Under a travelling plate, a ball screw turns in two blocks. This block holds the screw's free end and also takes the blow when the carriage overruns.

Datum: the screw's axis, and the block's face towards the nut.
- Ball bearing 8 × 19 × 6, flush with that face. It must be able to shift 0.5 mm away from the nut as the screw grows.
- The plate's underside is 15.5 mm above the axis. M5 screws come down through it at ±22.5 and stand out 10.5 mm, and 5 mm pins stand out 5 mm at ±10.5, all 9 mm behind the face.
- Two buffers, Ø12 with M4 studs 8 mm long, stand on the face at ±21.5, 7 mm below the axis. Together they push with up to 2.7 kN.
- Room: 30 mm to each side, where the block runs in between the rails' guide blocks at the end of the travel, 19 mm below the axis, 20 mm behind the face.
- 1,000 a year.

Two jobs meet here: a light radial bearing and a hard push. A block milled from 6061-T6 flat bar does both in one piece, 58 × 32 × 18 mm.

The bearing's seat is 7 mm deep for a 6 mm bearing, which leaves 1 mm for the screw to grow. Its diameter is 19.01 mm, so the outer ring slides. Behind it a 16 mm bore leaves a lip of 1.5 mm.

The buffers act 22.5 mm below the plate, so 2.7 kN tilts the block with 61 N m about its rear top edge. The M5 screws sit in the middle of the thickness, 9 mm from that edge, and hold about 3.4 kN each. High-strength M5 screws bear that. A thinner block would shorten this lever.

The pins fix the position, in holes with 0.03 mm of play. The buffers' threads are 9.5 mm deep, so the 8 mm studs do not bottom.

The part in FreeCAD (millimetres):

```python
"""End block. Its bearing floats, so that the screw may grow.
Z runs along the screw's axis, from the nut's side into the block; Y points up to the plate."""

import math
import FreeCAD as App
import Part
from FreeCAD import Vector

SCREW_DROP = 15.5
BEARING_OUTSIDE, BEARING_WIDTH = 19, 6
DRIVE_W, DRIVE_H, DRIVE_BOLT_Y, DRIVE_THREAD = 58, 32, 22.5, 12
DRIVE_DOWEL_D, DRIVE_DOWEL_L, DRIVE_DOWEL_Y = 5, 10, (-10.5, 10.5)
BUFFER_STUD = 8
BUFFER_Y = 21.5
BUFFER_DROP = 7
END_BLOCK_T = 18
SUPPORT_LIP = 1.5
SCREW_FLOAT = 1
LEAD_IN = 0.5
SEAT_PLAY = 0.01
DOWEL_PLAY = 0.03
PITCH = {2: 0.4, 2.5: 0.45, 3: 0.5, 4: 0.7, 5: 0.8, 6: 1, 8: 1.25}
DRILL_PAST = 2


def tan(degrees):
    return math.tan(math.radians(degrees))


def tap_drill(d):
    return round(d - PITCH[d] + 0.001, 1) if d > 3 else d - PITCH[d]


def tapped(d, depth, origin, way):
    """A blind tapped hole from origin along way, with the drilled hole under the thread."""
    core, floor = tap_drill(d) / 2, depth + DRILL_PAST * PITCH[d]
    thread = Part.makeCylinder(d / 2, depth, origin, way)
    drilled = Part.makeCylinder(core, floor, origin, way)
    tip = Part.makeCone(core, 0, core / tan(59), origin + way * floor, way)
    return thread.fuse(drilled).fuse(tip).removeSplitter()


def dowel_hole(origin, way):
    """The slip fit over a drive dowel, from origin along way."""
    return Part.makeCylinder((DRIVE_DOWEL_D + DOWEL_PLAY) / 2, DRIVE_DOWEL_L / 2 + 1, origin, way)


def hanger(thickness, height):
    top = SCREW_DROP
    down = Vector(0, -1, 0)
    part = Part.makeBox(DRIVE_W, height, thickness, Vector(-DRIVE_W / 2, top - height, 0))
    for side in (1, -1):
        part = part.cut(tapped(5, DRIVE_THREAD, Vector(side * DRIVE_BOLT_Y, top, thickness / 2), down))
    for y in DRIVE_DOWEL_Y:
        part = part.cut(dowel_hole(Vector(y, top, thickness / 2), down))
    return part


def buffer_places():
    return [Vector(side * BUFFER_Y, -BUFFER_DROP, 0) for side in (-1, 1)]


thickness = END_BLOCK_T
depth = BEARING_WIDTH + SCREW_FLOAT

seat = (BEARING_OUTSIDE + SEAT_PLAY) / 2
part = hanger(thickness, DRIVE_H)
part = part.cut(Part.makeCylinder(BEARING_OUTSIDE / 2 - SUPPORT_LIP, thickness))
lead_in = Part.makeCone(seat + LEAD_IN, seat, LEAD_IN)
pocket = Part.makeCylinder(seat, depth - LEAD_IN, Vector(0, 0, LEAD_IN))
part = part.cut(lead_in.fuse(pocket))
for place in buffer_places():
    part = part.cut(tapped(4, BUFFER_STUD + 1.5, place, Vector(0, 0, 1)))

result = part.removeSplitter()
Part.show(result)
```
